This is the fixed part of a brushless outrunner that lifts a quadcopter. Datum: shaft axis, z = 0 on the arm's top face.

- Arm: four M3 screws on a 19 mm circle, standing 3 mm out of it. It covers most of your underside.
- Two bearings, 6 x 12 x 4 mm, undersides at z = 1.7 and 9.4. The lower goes in from below, the upper from above.
- Stator: bore 14 mm with a flat 0.2 mm deep, from z = 6 to 13. Its coils hang down to z = 4.3, between radii 8.7 and 13 mm.
- Rotor: a ring, 31.2 mm inside and 33.2 mm outside, turns from z = 5.4 upward. A shaft collar turns above z = 13.4.

Thrust is 23.5 N upward, torque 0.33 N m. The coils need cooling air. 60,000 a year, for outdoor use.

Bearings and stator must share one axis, so the piece is turned from 7075-T6 bar, then milled and anodised.

A tube 13.96 mm across carries the stator, bonded, with a matching flat that sets its angle. Torque loads that bond with only about 0.15 MPa. Inside, both bearing seats are 12.02 mm for retaining compound. A shoulder between them, 10.6 mm in bore, takes the thrust from the lower bearing.

The floor is 3 mm thick, so the screws use all of it and end 1.3 mm under the coils. Four spokes, 6 mm wide, hold the M3 threads.

Between the spokes, openings rise 3.6 mm from the underside. They cut through the floor and leave the rim as a bridge above, so air enters from the side although the arm covers the bottom. The rim ends at z = 5, 0.4 mm below the turning ring, and keeps coarse grit out of that gap. It doesn't keep grit out of the motor: the openings are 3.6 mm high and let smaller grains through to the coils, so check the motor and blow it out after a landing on sand or gravel.

The part in build123d (millimetres):

```python
"""Motor base."""

import math
from build123d import *

UP = (Align.CENTER, Align.CENTER, Align.MIN)
MOTOR_PCD = 19  # standard 4 x M3 motor face on a 19 mm circle
BASE_FOOT_D, BASE_D, BASE_FLOOR, BASE_WINDOW_H, BASE_RIM_H, BASE_RIM_BORE = 28, 32.6, 3, 3.6, 5, 30
BASE_HUB_D, SPOKE_W, SPOKE_ROOT_D, SPOKE_FILLET = 15.6, 6, 17, 2
BEARING_D = 12
BEARING_W = 4
BEARING_H = (1.7, 9.4)
GLUE_LINE = 0.02
BEARING_SEAT_D, BEARING_SHOULDER_D = BEARING_D + GLUE_LINE, 10.6  # the outer rings are set in retaining compound, good to 175 C
TUBE_D, TUBE_H = 13.96, BEARING_H[1] + BEARING_W
STATOR_FLAT = 0.2  # in each sheet's bore and on the tube: it lines up the teeth
STATOR_H = 6
LEAD_IN = 0.3


def turned(point, degrees):
    c, s = math.cos(math.radians(degrees)), math.sin(math.radians(degrees))
    return (point[0] * c - point[1] * s, point[0] * s + point[1] * c, *point[2:])


def spin(profile):
    """The solid of (radius, z) points turned about z."""
    return Solid.revolve(Face(Wire.make_polygon([(r, 0, z) for r, z in profile])), 360, Axis.Z)


MOTOR_HOLES = [turned((MOTOR_PCD / 2, 0), 45 + 90 * k) for k in range(4)]
BASE_OUTSIDE = [(BASE_FOOT_D / 2, 0), (BASE_D / 2, BASE_FLOOR - 0.6), (BASE_D / 2, BASE_RIM_H)]


def base_window():
    """The room between two spokes of the base, on the +x side."""
    with BuildSketch(mode=Mode.PRIVATE) as window:
        reach, apex = BASE_D / 2 + 3, SPOKE_W / math.sqrt(2)
        Polygon((apex, 0), (reach, apex - reach), (reach, reach - apex), align=None)
        Circle(SPOKE_ROOT_D / 2, mode=Mode.SUBTRACT)
        fillet(window.vertices().sort_by(Axis.X)[:2], SPOKE_FILLET)
    return window.sketch


seat, shoulder = BEARING_SEAT_D / 2, BEARING_SHOULDER_D / 2
with BuildPart() as base:
    add(spin([(seat + LEAD_IN, 0), *BASE_OUTSIDE, (BASE_RIM_BORE / 2, BASE_RIM_H), (BASE_RIM_BORE / 2, BASE_FLOOR), (BASE_HUB_D / 2, BASE_FLOOR),
              (BASE_HUB_D / 2, STATOR_H), (TUBE_D / 2, STATOR_H), (TUBE_D / 2, TUBE_H - LEAD_IN), (TUBE_D / 2 - LEAD_IN, TUBE_H), (seat + LEAD_IN, TUBE_H),
              (seat, TUBE_H - LEAD_IN), (seat, BEARING_H[1]), (shoulder, BEARING_H[1]), (shoulder, BEARING_H[0] + BEARING_W), (seat, BEARING_H[0] + BEARING_W), (seat, LEAD_IN)]))
    window = base_window()
    with BuildSketch():
        with PolarLocations(0, 4):
            add(window)
    extrude(amount=BASE_WINDOW_H, mode=Mode.SUBTRACT)
    with Locations(*MOTOR_HOLES):
        Cylinder(1.5, BASE_FLOOR, align=UP, mode=Mode.SUBTRACT)
    with Locations((TUBE_D / 2 - STATOR_FLAT, 0, STATOR_H)):
        Box(1, TUBE_D, TUBE_H, align=(Align.MIN, Align.CENTER, Align.MIN), mode=Mode.SUBTRACT)

result = base.part
```
